The cargo box of a delivery robot has a frame of 20 x 20 mm slotted profile, slot 6 for M5. Design the members that run across it between the side rails, whose inner faces are 410 mm apart. There are six in a box, 120 a year: two at the ends of the top frame, two at the ends of the bottom frame, and two under the floor. In line with each member's ends, the side rails have 4.5 mm cross holes for a hex key.

Measured from a member's middle, the bottom end ones stand on posts at ±164 mm. The posts have M5 threads in their tops, and the screws come down from above. Floor, hatch and panels are screwed on with M5 slot nuts at various places along the members. The worst load is a 20 kg crate in a 3 g jolt, which puts about 300 N on the middle of one floor member. The box stands in the rain.

Slot nuts have to go in anywhere along the member, so the same 20 x 20 slotted profile in 6063-T6 is the natural stock, sawn to 410 mm. As a floor member it sees 300 x 410 / 4 = 31 N m. With a section modulus of about 690 mm³ that is 45 MPa, and it sags about 1 mm.

Both ends are tapped M5, 14 mm deep, in the profile's core hole. A button-head screw in each end hooks into the side rail's slot, so the corner needs no bracket and the member can be slid along before it is tightened, with a 3 mm hex key through the side rail's cross hole.

Two 5.5 mm holes go right through at ±164 for the post screws. Only the bottom end members use them. In a floor member they lie far from the middle, where bending is greatest. A bottom end member is bent most right at them, since the side rails load its ends 41 mm outside the posts: a quarter of the crate's 600 N makes 6 N m there. But the holes run through the slots and cut only the core, which leaves a section modulus of about 670 mm³. That is 9 MPa, and even all 600 N on one end would make only 37 MPa. So all six are cut and drilled alike, and nobody can fit the wrong one.

The part in FreeCAD (millimetres):

```python
"""Box cross rail. The origin is at its middle; z runs along it and y points up."""

import math
import FreeCAD as App
import Part
from FreeCAD import Vector

CLEAR = {3: 3.4, 4: 4.5, 5: 5.5, 6: 6.6, 8: 9}  # clearance holes, ISO 273
RAIL, SLOT, LIP, SLOT_INSIDE, SLOT_DEPTH, WEB, CORE = 20, 6.2, 1.6, 12, 6.5, 1.5, 4.2
RAIL_THREAD = 14  # depth of the M5 in a rail's end
FRAME_W = 348
RAIL_Y = (FRAME_W - RAIL) / 2
BOX_W = 450
Y, Z = Vector(0, 1, 0), Vector(0, 0, 1)


def rail_outline():
    # The corners of the slotted profile, anticlockwise
    half, web = RAIL / 2, WEB / math.sqrt(2)
    slot = [(half, SLOT / 2), (half - LIP, SLOT / 2), (half - LIP, SLOT_INSIDE / 2), (SLOT_INSIDE / 2 + web, SLOT_INSIDE / 2), (half - SLOT_DEPTH, half - SLOT_DEPTH - web)]
    side = [(half, 0.6 - half), *[(x, -y) for x, y in slot], *slot[::-1], (half, half - 0.6)]
    return [App.Rotation(Z, turn).multVec(Vector(x, y, 0)) for turn in (0, 90, 180, 270) for x, y in side]


def rail(length, tapped, screw_holes):
    points = rail_outline()
    bar = Part.Face(Part.makePolygon(points + points[:1])).extrude(Z * length)
    bar.translate(Z * (-length / 2))
    bar = bar.cut(Part.makeCylinder(CORE / 2, length + 2, Vector(0, 0, -length / 2 - 1)))
    for end in tapped:
        bar = bar.cut(Part.makeCylinder(2.5, 2 * RAIL_THREAD, Vector(0, 0, end * length / 2 - RAIL_THREAD)))
    for z in screw_holes:
        bar = bar.cut(Part.makeCylinder(CLEAR[5] / 2, 2 * RAIL, Vector(0, -RAIL, z), Y))
    return bar


result = rail(BOX_W - 2 * RAIL, (-1, 1), (-RAIL_Y, RAIL_Y))
Part.show(result)
```
